- Carries a servo motor's rotor and drives the machine; up to 6,000 rpm, both ways.
- Datum: the shoulder behind the output end, z into the motor.
- Output end: 19 k6 by 40 mm, key 6 × 6 × 32 with a P9 fit, M6 centre thread.
- Front bearing: bore 25, z = 7 to 22, held both ways along the shaft. A lip seal for 25 mm may run ahead of it.
- Rotor core: bore 30, z = 35 to 80, pressed on from the rear with a 4 mm ring at each end.
- Rear bearing: bore 17, z = 98 to 110.
- Encoder: 8 mm hollow shaft from z = 119, 12 mm deep, pulled on by an M4 centre screw.
- Load: 638 N radial at z = −20, 121 N axial, 15 N m.
- 5,000 shafts a year.

Strength is not the difficulty: 638 N over 20 mm bends the 19 mm end by 19 MPa at its root, which plain C45 bears easily. The fits matter more, so the shaft is turned from bar and its bearing seats and ends are ground between 60° centres.

A 33 mm collar from z = 22 to 31 is the thickest place. Every step falls away from it, so the front bearing slides on from one end and the core, rear bearing and encoder from the other. The collar stops the front bearing on one side; a circlip groove 1.3 mm wide holds it on the other.

The core's seat is knurled to about 0.05 mm over the bore, which grips without a key. The front bearing seat is 2 to 11 µm over 25 mm and the rear one 1 to 12 µm over 17 mm, tight but sparing the bearings' clearance.

The keyway is 3.5 mm deep. The rear end is tapped M4, 10 mm deep.

The part in CadQuery (millimetres):

```python
"""Shaft. The seat of core and balance rings is knurled; the bearing seats and both ends are ground between 60 degree centres."""

from math import radians, tan
import cadquery as cq

END_SCREW_D = 6
TAIL_SCREW_D = 4
LEAD_IN = 0.5
FRONT_BORE = 25
FRONT_W = 15
FRONT_Z = 7
REAR_BORE = 17
REAR_W = 12
REAR_Z = 98
FRONT_END, REAR_END = FRONT_Z + FRONT_W, REAR_Z + REAR_W
SEAT_GRIP = 0.01
SHAFT_CLIP_D = 23.9
SHAFT_CLIP_GROOVE = 1.3
TAP_DRILL = {3: 2.5, 4: 3.3, 5: 4.2, 6: 5}
SHEET, SHEETS, STACK_Z = 0.5, 90, 35  # a sheet is drawn with its two films of varnish
STACK = SHEET * SHEETS
STACK_END = STACK_Z + STACK
CORE_BORE = 30
CORE_GRIP = 0.05
RING_T = 4
END_D = 19
END_L = 40
END_THREAD, END_DRILLED, END_CENTRE_D = 16, 21, 9.6
KEY_W, KEY_L, KEYWAY_DEPTH = 6, 32, 3.5
KEYWAY_W = KEY_W - 0.02  # P9
COLLAR_D, NECK_D, STUB_D, ENCODER_BORE = 33, 23, 12, 8
COLLAR_END, CORE_SEAT_END = STACK_Z - RING_T, STACK_END + RING_T + 2
ENCODER_Z, TAIL_L, TAIL_THREAD, TAIL_DRILLED, TAIL_CENTRE_D = 119, 12, 10, 13, 5.6
SHAFT_END = ENCODER_Z + TAIL_L
SHAFT_STEPS = [(END_D + SEAT_GRIP, -END_L, 0), (FRONT_BORE + SEAT_GRIP, 0, FRONT_END), (COLLAR_D, FRONT_END, COLLAR_END),
               (CORE_BORE + CORE_GRIP, COLLAR_END, CORE_SEAT_END), (NECK_D, CORE_SEAT_END, REAR_Z), (REAR_BORE + SEAT_GRIP, REAR_Z, REAR_END + 1),
               (STUB_D, REAR_END + 1, ENCODER_Z), (ENCODER_BORE - 0.02, ENCODER_Z, SHAFT_END)]  # diameter, from, to


def section(*corners):
    """A closed section through (u, v) corners."""
    return cq.Workplane("XZ").polyline(corners).close()


def band(r0, r1, z0, z1):
    """The section of a plain ring."""
    return section((r0, z0), (r1, z0), (r1, z1), (r0, z1))


def lean(depth, draft):
    return depth * tan(radians(draft))


def tapped_hole(size, thread, drilled):
    """A blind tapped hole with its drill point, from z = 0 downward."""
    core = TAP_DRILL[size] / 2
    return section((0, 0), (size / 2, 0), (size / 2, -thread), (core, -thread), (core, -drilled), (0, -drilled - lean(core, 20))).revolve()


shaft = section((0, -END_L), *[(d / 2, z) for d, z0, z1 in SHAFT_STEPS for z in (z0, z1)], (0, SHAFT_END)).revolve()

# A lead-in on each step, at the end that its part comes from
ends = [(d, z0) for d, z0, z1 in SHAFT_STEPS[:2]] + [(d, z1) for d, z0, z1 in SHAFT_STEPS[3:]]
shaft = (
    shaft.edges("%CIRCLE")
    .filter(lambda e: any(abs(2 * e.radius() - d) + abs(e.Center().z - z) < 0.001 for d, z in ends))
    .chamfer(LEAD_IN)
)

shaft = shaft.cut(band(SHAFT_CLIP_D / 2, FRONT_BORE, FRONT_Z - SHAFT_CLIP_GROOVE, FRONT_Z).revolve())

keyway = (
    cq.Workplane("YZ", origin=(END_D / 2 - KEYWAY_DEPTH, 0, -END_L / 2))
    .slot2D(KEY_L, KEYWAY_W, 90)
    .extrude(KEY_W)
)
shaft = shaft.cut(keyway)

shaft = shaft.cut(
    tapped_hole(END_SCREW_D, END_THREAD, END_DRILLED).rotate((0, 0, 0), (1, 0, 0), 180).translate((0, 0, -END_L))
)
shaft = shaft.cut(tapped_hole(TAIL_SCREW_D, TAIL_THREAD, TAIL_DRILLED).translate((0, 0, SHAFT_END)))
for d, z, way in ((END_CENTRE_D, -END_L, 1), (TAIL_CENTRE_D, SHAFT_END, -1)):
    shaft = shaft.cut(section((0, z), (d / 2, z), (0, z + way * lean(d / 2, 60))).revolve())

result = shaft
```
